On a robot's forearm a loose conduit with air tubes slides to and fro as the wrist turns. Something has to lead it.

- Conduit: 14 mm across. It passes about 115 mm above the forearm's seat and roughly along the arm. It must slide freely, also at a slant, and never jump out.
- It is threaded in before its ends are connected.
- Seat: a spot face with an M8 thread, 10 mm deep, in an aluminium wall. Its face is the datum.
- The direction has to be set by hand on assembly and then stay.
- Side pull from the conduit: up to 30 N.
- Hot splash and release agent reach this place.

The yearly quantity is 400.

An eye on a stem is all this needs, and one bent rod makes both. I choose 8 mm round bar of stainless 304: it stands splash without paint, and the conduit slides on its round surface.

The lower end is threaded M8 for 16 mm. It goes 8 mm into the wall, and a lock nut fixes the eye in any direction. The stem then runs straight, turns 60 degrees to one side and closes into an eye of 40 mm inside width. The side bend brings the eye's centre almost over the stem, 117 mm above the seat.

The eye covers 320 degrees. The gap left is about 6 mm, less than half the conduit, so the conduit cannot slip out. But the gap lies at the bottom of the eye, where the conduit can rest, and the sharp edge of a bar cut square there would chafe the sliding conduit. So this end is rounded to a 3 mm radius all round; the gap is then still little over 6 mm.

The thread just above the nut is the weakest place. With a 6.5 mm core, 30 N at 113 mm gives about 126 MPa.

The part in FreeCAD (millimetres):

```python
"""Hose guide. The origin is the stem's lower end, 8 mm below the seat's face."""

import math

import FreeCAD as App
import Part
from FreeCAD import Vector

GUIDE_D = 8
GUIDE_STEM = 90
GUIDE_KNEE = 16
GUIDE_TURN = 60
GUIDE_R = 24
GUIDE_HOOP = 320
GUIDE_END = 3  # radius on the eye's free end, where the conduit can rest


def polar(centre, radius, angle):
    a = math.radians(angle)
    return centre + Vector(radius * math.cos(a), 0, radius * math.sin(a))


def make_hose_guide():
    top = Vector(0, 0, GUIDE_STEM)
    stem = Part.LineSegment(Vector(0, 0, 0), top)

    knee_centre = Vector(GUIDE_KNEE, 0, GUIDE_STEM)
    knee_end = polar(knee_centre, GUIDE_KNEE, 180 - GUIDE_TURN)
    knee = Part.Arc(top, polar(knee_centre, GUIDE_KNEE, 180 - GUIDE_TURN / 2), knee_end)

    hoop_centre = polar(knee_centre, GUIDE_KNEE + GUIDE_R, 180 - GUIDE_TURN)
    hoop_end = polar(hoop_centre, GUIDE_R, GUIDE_HOOP - GUIDE_TURN)
    hoop = Part.Arc(knee_end, polar(hoop_centre, GUIDE_R, GUIDE_HOOP / 2 - GUIDE_TURN), hoop_end)

    path = Part.Wire([stem.toShape(), knee.toShape(), hoop.toShape()])
    profile = Part.Wire([Part.makeCircle(GUIDE_D / 2)])
    guide = path.makePipeShell([profile], True, False)

    end_edges = [e for e in guide.Edges if (e.CenterOfMass - hoop_end).Length < 0.01]
    return guide.makeFillet(GUIDE_END, end_edges)


result = make_hose_guide()
Part.show(result)
```
